If its controller fails, a microscope stage runs into this part at the end of its travel. One sits at each end of a blind slot in the moving plate, and a fixed screw head runs along the slot.

1. Stop 11 kg from 300 mm/s within 8 mm.
2. Slot: 8 mm wide, 4 mm deep, with a fully round end.
3. The screw head is 7 mm in diameter and reaches 3 to 3.5 mm into the slot, the most where the other plate passes nearest.
4. At the end of permitted motion, the near side of the head is 14 mm from the slot's end. The part must not touch it before that.
5. Nothing may stand out of the slot, since another plate passes as near as 0.5 mm.
6. Room temperature, 5 to 40 °C; occasional alcohol.
7. 800 a year.

The energy is ½ × 11 × 0.3² = 0.5 J. Over 5 mm that is a mean force of 100 N, which leaves 3 mm in hand. I use polyurethane of 90 Shore A; a test has to confirm the 5 mm, and that the rubber, which bulges towards the slot's open side when squeezed, does not jam on the passing plate.

The piece fills all the length it may have, 14 mm, because a longer buffer stops the same energy with less strain: 5 mm is 36 % of it. It is 8 mm wide, with one end rounded at 4 mm to lie fully in the slot's end. The slot walls then keep it from buckling sideways. The other end is flat and meets the screw head.

It is 2.5 mm thick and lies on the floor of the 4 mm slot. At 4 mm thick it would be level with the plate, but only at rest. Rubber keeps its volume, and such a piece would fill its slot: 5 mm in and 3.5 mm deep, the head would displace 30 mm² × 3.5 mm = 105 mm³, which would have to leave mostly through the 75 mm² of open side that remain. That is a bulge of about 1.4 mm, and the passing plate is 0.5 mm away. At 3 mm thick, 75 mm³ would be displaced into 75 mm³ of room, with nothing to spare. At 2.5 mm the head meets at most 2 mm of the piece and displaces 60 mm³, and 75 mm² × 1.5 mm, about 110 mm³, are free. A head that reaches only 3 mm into the slot meets 1.5 mm of it and sinks in further, so the test has to be done with both reaches. The outline is the same through the whole thickness, so a steel-rule die cuts it from sheet in one stroke. What the die asks for is sheet of even thickness. Glue holds it in place.

The part in build123d (millimetres):

```python
"""Buffer. Polyurethane, 90 Shore A; its round end lies in the end of a stop slot."""

from build123d import *

STOP_W = 8
BUFFER_L = 14
BUFFER_H = 2.5  # the slot is 4 deep, which leaves the squeezed rubber room to bulge


def patch(x0, x1, y0, y1, r=0, mode=Mode.ADD):
    with Locations(((x0 + x1) / 2, (y0 + y1) / 2)):
        if r:
            RectangleRounded(x1 - x0, y1 - y0, r, mode=mode)
        else:
            Rectangle(x1 - x0, y1 - y0, mode=mode)


with BuildPart() as buffer:
    with BuildSketch():
        patch(0, BUFFER_L - STOP_W / 2, -STOP_W / 2, STOP_W / 2)
        with Locations((BUFFER_L - STOP_W / 2, 0)):
            Circle(STOP_W / 2)
    extrude(amount=BUFFER_H)

result = buffer.part
```
